Job: hold a flared plastic tube on the threaded end of a chemical valve, tight enough to seal and to resist a 450 N pull from the liquid's pressure. Fitters turn it by hand or with a strap, in acid fumes.

The male thread is 1-7/16-12 UN, 18 mm long. Beyond it stands a nose 28.6 mm across, 13.7 mm long, with a 2.4 mm chamfer at 45° on its tip. The tube is 25.4 mm outside and is expanded over that nose; its shoulder has to be pinched against the chamfer. The tube must pass through the nut freely.

Most lines stay below 100 °C, some reach 130 °C. Every valve has two, so 10,000 are needed a year.

PVDF stands the fumes, is stiffer than PFA and costs less. It isn't fit for lines above 100 °C; those need nuts of PFA. At this number an injection mould with an unscrewing core pays, parted at the nut's mouth.

The hole is 25.8 mm, 0.2 mm a side clear of the tube. Round it a lip stands 1.5 mm proud of the thread's end, out to the nose's 28.6 mm, so the pinch falls on the tube's shoulder and not across the whole end face.

The thread is 31 mm deep, because the nut must swallow the nose before it reaches the male thread. The nut is 34.5 mm long and 47.2 mm across, which leaves over 4 mm of wall outside the thread. Twelve shallow flutes, up to 0.6 mm deep, give grip. They deepen toward the closed end, where the drafted outside narrows too, so the nut leaves the mould.

The model, in FreeCAD:

```python
"""Flare nut."""

from math import radians, sin, tan

import FreeCAD as App
import Part
from FreeCAD import Vector

CORE_DRAFT = tan(radians(0.6))
FLARE_R = 18.25
NOSE_R = 14.3
TUBE_R = 12.7
NUT_R = 23.6
NUT_L = 34.5
FLUTES = 12
FLUTE_R = 7
FLUTE_DEPTH = 0.6
FLUTE_FROM = 4
NUT_THREAD, NUT_LIP, NUT_HOLE_R = 31, 29.5, TUBE_R + 0.2


def section(*corners):
    """A closed outline through (radius, height) corners; a third number rounds that corner."""
    points = [Vector(corner[0], 0, corner[1]) for corner in corners]
    bends = []  # start, middle and end of the outline's turn at each corner
    for i, point in enumerate(points):
        if len(corners[i]) == 2:
            bends.append((point, point, point))
            continue
        radius = corners[i][2]
        back = (points[i - 1] - point).normalize()
        ahead = (points[(i + 1) % len(points)] - point).normalize()
        half = back.getAngle(ahead) / 2
        inward = (back + ahead).normalize()
        bends.append((point + back * (radius / tan(half)),
                      point + inward * (radius / sin(half) - radius),
                      point + ahead * (radius / tan(half))))

    edges = []
    for i, (start, middle, end) in enumerate(bends):
        edges.append(Part.LineSegment(bends[i - 1][2], start).toShape())
        if len(corners[i]) == 3:
            edges.append(Part.Arc(start, middle, end).toShape())
    return Part.Face(Part.Wire(edges))


top_r = NUT_R - NUT_L * CORE_DRAFT
flute = Part.makeLoft(
    [Part.Wire(Part.makeCircle(FLUTE_R, Vector(r + FLUTE_R, 0, z)))
     for z, r in ((1, NUT_R + 0.3), (FLUTE_FROM, NUT_R - 0.7 * FLUTE_DEPTH), (NUT_L, top_r - FLUTE_DEPTH))],
    True, True)  # solid, ruled

# The lip round the hole pinches the tube's flare against the nose
nut = section((FLARE_R + 0.7, 0), (NUT_R, 0, 1), (top_r, NUT_L, 1.5), (NUT_HOLE_R + 0.1, NUT_L, 0.8),
              (NUT_HOLE_R, NUT_LIP), (NOSE_R, NUT_LIP), (NOSE_R + 1.5, NUT_THREAD),
              (FLARE_R, NUT_THREAD), (FLARE_R, 0.7)).revolve(Vector(0, 0, 0), Vector(0, 0, 1), 360)
nut = nut.cut([flute.rotated(Vector(0, 0, 0), Vector(0, 0, 1), (i + 0.5) * 360 / FLUTES)
               for i in range(FLUTES)])

result = nut
Part.show(result)
```
